We need the floating middle piece of a shaft coupling. It passes a gearmotor's torque to a drum that runs in its own bearings, up to 1 mm off the motor's axis.

Measure from the shoulder of the drum's hub. A tongue 8 mm wide and 7 high stands on it, across a 40 mm diameter, with 1.5 mm chamfers along its top edges. The motor's dog faces it, with its shoulder 19.5 mm away. The dog's tongue is also 8 × 7 across 40 mm, at right angles to the first, and a 12 mm bore interrupts it. In a bump the drum moves 1 mm toward the motor, and the coupling must not go solid.

The bore round the coupling is 43 mm. Torque is 5.8 N m, with a 9.9 N m peak, at 250 rpm either way. The space is dry and can't be greased later. Both hubs are hard-anodised aluminium. 100 a year.

With crossed tongues on both sides, a disc with a slot across each face can slide both ways and take up the offset. It has to slide dry on hard-anodised aluminium, so I choose acetal, turned from rod with the slots milled.

The disc is 40 mm across, the full length of the tongues, and still has room to wander in the 43 mm bore. It is 18 mm thick. That leaves 1.5 mm of end float, so 0.5 mm remains after the drum's 1 mm bump.

Each slot is 8.1 mm wide, for little backlash on reversing, and 7.2 mm deep, so the tongue doesn't touch bottom. Between the slots 3.6 mm of solid web remains.

When the disc has floated fully toward the dog, 4 mm of the chamfered tongue's height still bears. The peak pressure at its ends is then 6 × 9,900 / (4 × 40²) = 9.3 MPa, which acetal carries. The outer edges have 1 mm chamfers.

The model, in build123d:

```python
"""Coupling disc. z = 0 is its face toward the drum's hub, which floats 0 to 1.5 mm off the hub's shoulder; z runs toward the motor."""

from build123d import *

DISC_L = 18
COUPLING_D, TONGUE_W, TONGUE_H = 40, 8, 7
COUPLING_DISC = [(0, 0), (COUPLING_D, 0, 1), (COUPLING_D, DISC_L, 1), (0, DISC_L)]
X, Y, Z = Vector(1, 0, 0), Vector(0, 1, 0), Vector(0, 0, 1)


def across(axis, at):
    """The sketch plane across an axis; its coordinates are the other two, in the order x, y, z."""
    return Plane(axis * at, x_dir=Y if axis == X else X, z_dir=-Y if axis == Y else axis)


def rect(u0, u1, v0, v1, r=0):
    with BuildSketch() as sketch:
        with Locations(((u0 + u1) / 2, (v0 + v1) / 2)):
            RectangleRounded(abs(u1 - u0), abs(v1 - v0), r) if r else Rectangle(abs(u1 - u0), abs(v1 - v0))
    return sketch.sketch


def centred(w, h, r=0):
    return rect(-w / 2, w / 2, -h / 2, h / 2, r)


def outline(corners):
    """A polygon from (u, v) or (u, v, radius)."""
    if sum(a[0] * b[1] - a[1] * b[0] for a, b in zip(corners, corners[1:] + corners[:1])) < 0:
        corners = corners[::-1]
    with BuildSketch() as sketch:
        Polygon(*[c[:2] for c in corners], align=None)
        for u, v, r in (c for c in corners if len(c) == 3):
            fillet(sketch.vertices().sort_by_distance((u, v, 0))[0], r)
    return sketch.sketch


def pad(sketch, axis, start, end, mode=Mode.ADD, place=Location()):
    extrude(place * (across(axis, start) * sketch), amount=(start - end) if axis == Y else (end - start), mode=mode)


def pocket(sketch, axis, start, end, place=Location()):
    pad(sketch, axis, start, end, Mode.SUBTRACT, place)


def half_section(rows):
    """(radius, z) round a turned outline, with its chamfers."""
    points, corners = [], [Vector(row[0] / 2, row[1]) for row in rows]
    for k, (row, corner) in enumerate(zip(rows, corners)):
        near = [corner + (other - corner).normalized() * row[2] for other in (corners[k - 1], corners[(k + 1) % len(rows)])] if len(row) == 3 else [corner]
        points += [(p.X, p.Y) for p in near]
    return points


def turn(rows):
    revolve(Plane.XZ * outline(half_section(rows)), Axis.Z)


with BuildPart() as slider:
    turn(COUPLING_DISC)
    pocket(centred(TONGUE_W + 0.1, COUPLING_D), Z, 0, TONGUE_H + 0.2)
    pocket(centred(COUPLING_D, TONGUE_W + 0.1), Z, DISC_L - TONGUE_H - 0.2, DISC_L)

result = slider.part
```
